A pool robot's pump needs its rotor, 30,000 a year. It must lift 17 m³ of water an hour at 2,800 rpm, against up to 0.1 bar when the filter clogs. The motor gives 0.25 N m, and 0.5 N m when starting.

Heights count from the shoulder of the upright motor shaft, in mm. The shaft's tip is 6 in diameter and 14.5 long, with one flat that leaves 5 across, and has an M3 thread in its end. The rotor runs in a duct from -2 to 23, whose bore is 72 at the top and 72.6 near the foot. A shaft seal's housing ends at -5, and a grille starts at 23. Fine grit passes through with the chlorinated water.

High flow at low pressure calls for an axial propeller. Three blades with a 48 mm pitch sweep 28 m³/h through the annulus between a 22 mm hub and 70 mm tips at 2,800 rpm; the 17 needed is 61 % of that. The tips keep a little over 1 mm from the duct.

Each blade covers 96°, together 288°, so none hides another from above and the mould simply opens and shuts. That allows one moulding in glass-filled PP.

The blades are 2.4 mm thick along the axis. At 0.1 bar each carries about 12 N; with a 14 mm lever, the root sees roughly 11 MPa.

The hub is 17 mm high and cored from below, which leaves walls of about 2.5 mm. Its bore copies the shaft's flat with 0.04 mm play under the roof, which draft widens to 0.34 mm at the foot, so the flat takes the torque, mostly near the roof. An M3 screw clamps the hub's 2.5 mm roof on the shaft's end. The blades are handed to lift when turning anticlockwise from above, so the water's drag tightens that screw.

CAD program (CadQuery, mm):

```python
"""Impeller. Left-handed: turning anticlockwise, seen from above, it lifts about 17 m3 an hour at 2800 rpm, and its drag tightens its screw.
The shaft's shoulder, from which the brief counts heights, lies at z = 186."""

import math
import cadquery as cq

DRAFT = 1  # degrees, moulded walls
FINE_DRAFT = 0.6  # degrees, the hub's outside and its bore
PUMP_TIP = 6
PUMP_FLAT = 5
IMPELLER_D, IMPELLER_FOOT, IMPELLER_TOP, HUB_D, BLADES, BLADE_SWEEP, BLADE_PITCH, BLADE_T = 70, 186, 203, 22, 3, 96, 48, 2.4


def slope(degrees):
    return math.tan(math.radians(degrees))


def cone(d, z0, z1, draft=DRAFT):
    """A boss or core pin along z, d across at z0 and narrower toward z1."""
    height = abs(z1 - z0)
    solid = cq.Solid.makeCone(d / 2, d / 2 - height * slope(draft), height, cq.Vector(0, 0, z0), cq.Vector(0, 0, z1 - z0))
    return cq.Workplane(obj=solid)


def flatted(d, across, z0, z1, draft):
    """A shaft end or bore with one flat, on its +x side; its sizes hold at z1, and draft widens it toward z0."""
    flat = (
        cq.Workplane(origin=(0, 0, z0 - z1 - 1))
        .box(d, 2 * d, z1 - z0 + 2, centered=(False, True, False))
        .rotate((0, 0, 0), (0, 1, 0), -draft)
        .translate((across - d / 2, 0, z1))
    )
    return cone(d, z1, z0, draft=-draft).cut(flat)


def blade(root, tip, under, over, sweep_angle=BLADE_SWEEP):
    """A helicoid from root to tip, reaching that far under and over the blade's middle."""
    middle, stations = (IMPELLER_FOOT + IMPELLER_TOP) / 2, []
    for k in range(7):
        angle = sweep_angle * (0.5 - k / 6)
        z = middle - BLADE_PITCH * angle / 360
        outline = [cq.Vector(root, 0, z - under), cq.Vector(tip, 0, z - under), cq.Vector(tip, 0, z + over), cq.Vector(root, 0, z + over)]
        stations.append(cq.Wire.makePolygon(outline, close=True).moved(cq.Location(cq.Vector(0, 0, 0), cq.Vector(0, 0, 1), angle)))
    return cq.Workplane(obj=cq.Solid.makeLoft(stations))


def impeller_hollow():
    ring = cone(HUB_D - 5, IMPELLER_FOOT, IMPELLER_TOP - 2.5).cut(cone(PUMP_TIP + 5, IMPELLER_FOOT, IMPELLER_TOP, draft=-DRAFT))
    bore = flatted(PUMP_TIP + 0.04, PUMP_FLAT + 0.04, IMPELLER_FOOT, IMPELLER_TOP - 2.5, FINE_DRAFT)
    return ring.union(bore.union(cone(PUMP_TIP + 0.8, IMPELLER_FOOT, IMPELLER_FOOT + 1.3, draft=45)))


hub = cone(HUB_D, IMPELLER_FOOT, IMPELLER_TOP, draft=FINE_DRAFT).faces(">Z").edges().chamfer(1)

# under each blade the hub's draft runs the other way
under = cone(HUB_D + 0.2, IMPELLER_FOOT, IMPELLER_TOP, draft=-DRAFT).intersect(blade(HUB_D / 2 - 1.5, HUB_D / 2 + 2, 20, 0))
vane = blade(HUB_D / 2 - 1.5, IMPELLER_D / 2, BLADE_T / 2, BLADE_T / 2)
turns = [cq.Location(cq.Vector(0, 0, 0), cq.Vector(0, 0, 1), 360 / BLADES * k) for k in range(BLADES)]
blades = cq.Workplane().newObject([part.val().moved(turn) for turn in turns for part in (vane, under)])

screw_hole = cq.Workplane(origin=(0, 0, IMPELLER_TOP - 3)).circle(3.4 / 2).extrude(3)

result = hub.union(blades).cut(impeller_hollow()).cut(screw_hole)
```
